Between a drone's speed controller and its lift motor lies a plug with three thick leads. It needs a cover that comes off for service. Heights are above the arm's axis, and lengths run from the controller case's end face toward the motor.
- Seat: a flat plastic face at height 39.5 mm, 48 mm wide, with M3 threaded inserts at length 9.65 mm, 18.5 mm to each side.
- The plug is 24 mm wide, and its top is level with the seat. The leads leave below the seat.
- The controller's case is 48 mm wide and 61 mm high, with sloped upper edges. Its plug opening reaches height 41 mm.
- The motor's spinning rim begins at length 22 mm.
- Rain and propeller wash come from above.
- 480 a year, and the shape may still change.

Nothing loads this cover but air and hands. With 480 a year and a shape that may change, I print it in PA12 and spend nothing on a mould.

It starts 0.3 mm from the case and ends at 19 mm, which leaves 3 mm to the spinning rim. It is as wide as the case. Its top lies at 59 mm, and the long upper edges are cut back by 10 mm and rounded, so that it carries on the case's sloped shape.

Inside is a room 25 mm wide, open below and toward the case, so it clears the 24 mm plug. Roof and end wall are 2 mm thick.

The sides stay solid, because the screws stand in them. Each screw sits at the bottom of a 7 mm recess, only 5.5 mm above the seat. A short M3 × 10 then reaches the insert, and its head is out of the way.

CAD program (build123d, mm):

```python
"""Cowl. Covers the phase plug, between the controller's case and the motor.

x runs from the motor's axis, so the case's end face lies at x = -82 and the motor toward +x; z is the height above the arm's axis.
"""

from build123d import *

FIT = 0.3
CASE_X = (-192, -82)
CASE_W = 48
COWL_END = -63
COWL_Z = 39.5
COWL_TOP = 59
COWL_WALL = 2
COWL_CHAMFER = 10
COWL_SCREW_Y = 18.5
COWL_SEAT = (7, 45)
PHASE_PLUG = (24, 10, 12)
CLEAR = {2: 2.4, 2.5: 2.9, 3: 3.4, 4: 4.5, 6: 6.6}
CUT, BOTH = Mode.SUBTRACT, (-1, 1)


def block(xs, ys, zs, mode=Mode.ADD):
    with Locations(tuple(sum(span) / 2 for span in (xs, ys, zs))):
        Box(*(abs(b - a) for a, b in (xs, ys, zs)), mode=mode)


def span(size, middle=0):
    return middle - size / 2, middle + size / 2


def rod(d, z0, z1, mode=Mode.ADD):
    with Locations((0, 0, (z0 + z1) / 2)):
        Cylinder(d / 2, abs(z1 - z0), mode=mode)


def drill(d, depth, *places):
    with Locations(*places):
        rod(d, -depth, 0, CUT)


PHASE_NOTCH_W = PHASE_PLUG[0] + 1
COWL_X = (CASE_X[1] + FIT, COWL_END)
COWL_SCREWS = [(sum(COWL_X) / 2, side * COWL_SCREW_Y) for side in BOTH]

with BuildPart() as cowl:
    block(COWL_X, span(CASE_W), (COWL_Z, COWL_TOP))
    chamfer(cowl.edges().filter_by(Axis.X).group_by(Axis.Z)[-1], COWL_CHAMFER)
    fillet(cowl.edges().filter_by(Axis.X).group_by(Axis.Z)[-1], COWL_CHAMFER / 2)
    block((COWL_X[0], COWL_END - COWL_WALL), span(PHASE_NOTCH_W), (COWL_Z, COWL_TOP - COWL_WALL), CUT)
    drill(COWL_SEAT[0], COWL_TOP - COWL_SEAT[1], *[(x, y, COWL_TOP) for x, y in COWL_SCREWS])
    drill(CLEAR[3], COWL_TOP - COWL_Z, *[(x, y, COWL_TOP) for x, y in COWL_SCREWS])

result = cowl.part
```
